Each arm of a hand-posed figure turns on a peg that is trapped between two torso halves, holds its pose through a bought 9 x 1.5 mm O-ring, and must stop the swing at 25 degrees back and 150 degrees up against a hand twisting with 1 N m. Along the shoulder axis, counted from the figure's middle, the torso offers a 9.3 mm bearing from 28.6 to 29.8 mm, an 11.4 mm ring seat out to 31.6, a chamber 22 mm across with end faces at 31.6 and 33.8, and a 12.3 mm bore from there outwards; in the chamber, two stop faces lie 22.5 degrees behind the vertical, above and below the axis, at radii from 7.8 to 10.9 mm. The arm seats at 37.9 mm in a socket 8.2 mm square and 3.1 mm deep, one face 27.5 degrees forward of straight down as it hangs, with a 2.2 x 6.5 mm screw from outside; 100,000 are needed a year.

Acetal slides well against the torso and is tough enough for the stop, so one moulding can be bearing, retainer and stop.

- The 15 mm flange, 1.8 mm thick, keeps the peg in its chamber with 0.2 mm of float on each side.
- A 50 degree sector of the flange grows to a radius of 10.6 mm. The stop faces are 225 degrees apart round the front, which leaves 175 degrees of swing. At 1 N m the lug bears 1000 / 9.2 = 109 N on 1.8 x 2.8 mm, or 22 MPa.
- The 9 mm spigot leaves the O-ring 1.2 mm in its seat, a squeeze of 20 %.
- An 8 mm square key drives the arm, and a pilot hole in it takes the screw.
- A core hollows the spigot and shank, so that the thick middle doesn't shrink out of round.

The mould parts at the flange, which keeps seams off the running surfaces.

CAD program (build123d, mm):

```python
"""Shoulder peg. Along z, which counts from the robot's middle."""

import math
from build123d import *

WALL = 2.0
DRAFT = 0.6
PIVOT_D = 12
SMALL = (2.2, 1.75, 2.5, 4.6, 4.8)
PEG_END, PEG_SPIGOT, PEG_FLANGE_D, PEG_FLANGE_T, PEG_KEY, PEG_KEY_L = 28.5, 9, 15, 1.8, 8, 3
PAD_X = 33.6
ARM_SEAT_X = 37.9
LUG_ANGLE, LUG_R = 50, 10.6  # the stop lug is a sector of the flange
tan = lambda degrees: math.tan(math.radians(degrees))
polar = lambda r, degrees: (r * math.cos(math.radians(degrees)), r * math.sin(math.radians(degrees)))
on = lambda plane, x, y, z=0, way=1: Plane(plane.from_local_coords((x, y, z)), x_dir=plane.x_dir, z_dir=plane.z_dir * way)
FLANGE_X = PAD_X - PEG_FLANGE_T


def cone(at, d, z0, z1, grow=0):
    start, length = on(at, 0, 0, z0, 1 if z1 > z0 else -1), abs(z1 - z0)
    return Solid.make_cone(d / 2, d / 2 + grow * length * tan(DRAFT), length, start) if grow else Solid.make_cylinder(d / 2, length, start)


def bar(at, w, h, z0, z1, grow=0):
    more = grow * abs(z1 - z0) * tan(DRAFT)
    wedge = Solid.make_wedge(w, abs(z1 - z0), h, -more, -more, w + more, h + more)
    return on(at, 0, 0, z0, 1 if z1 > z0 else -1) * (Rot(90, 0, 0) * Pos(-w / 2, 0, -h / 2) * wedge)


def lead_in(at, d, z=0, way=-1, size=0.3):
    """The chamfer at the mouth of a bore that runs that way from z."""
    return Solid.make_cone(d / 2 + size + 0.1, d / 2 - 0.1, size + 0.2, on(at, 0, 0, z - 0.1 * way, way))


def pilot(at, screw, z, depth):
    return [cone(at, screw[1], z + 0.5, z - depth, -1), lead_in(at, screw[1], z)]


with BuildPart() as peg:
    add([cone(Plane.XY, PEG_SPIGOT, FLANGE_X, PEG_END, -1), cone(Plane.XY, PIVOT_D, PAD_X, ARM_SEAT_X, -1), bar(Plane.XY, PEG_KEY, PEG_KEY, ARM_SEAT_X, ARM_SEAT_X + PEG_KEY_L)])
    with BuildSketch(Plane.XY.offset(FLANGE_X)):
        Circle(LUG_R)
        Polygon((0, 0), *(polar(2 * LUG_R, s * LUG_ANGLE / 2) for s in (-1, 1)), align=None, mode=Mode.INTERSECT)
        Circle(PEG_FLANGE_D / 2)
    extrude(amount=PEG_FLANGE_T)
    chamfer(peg.edges().group_by(Axis.Z)[-1] + peg.edges().group_by(Axis.Z)[0], 0.3)
    add([cone(Plane.XY, PEG_SPIGOT - 2.6, PEG_END - 1, ARM_SEAT_X - WALL, -1), *pilot(Plane.XY, SMALL, ARM_SEAT_X + PEG_KEY_L, PEG_KEY_L + WALL + 0.5)], mode=Mode.SUBTRACT)

result = peg.part
```
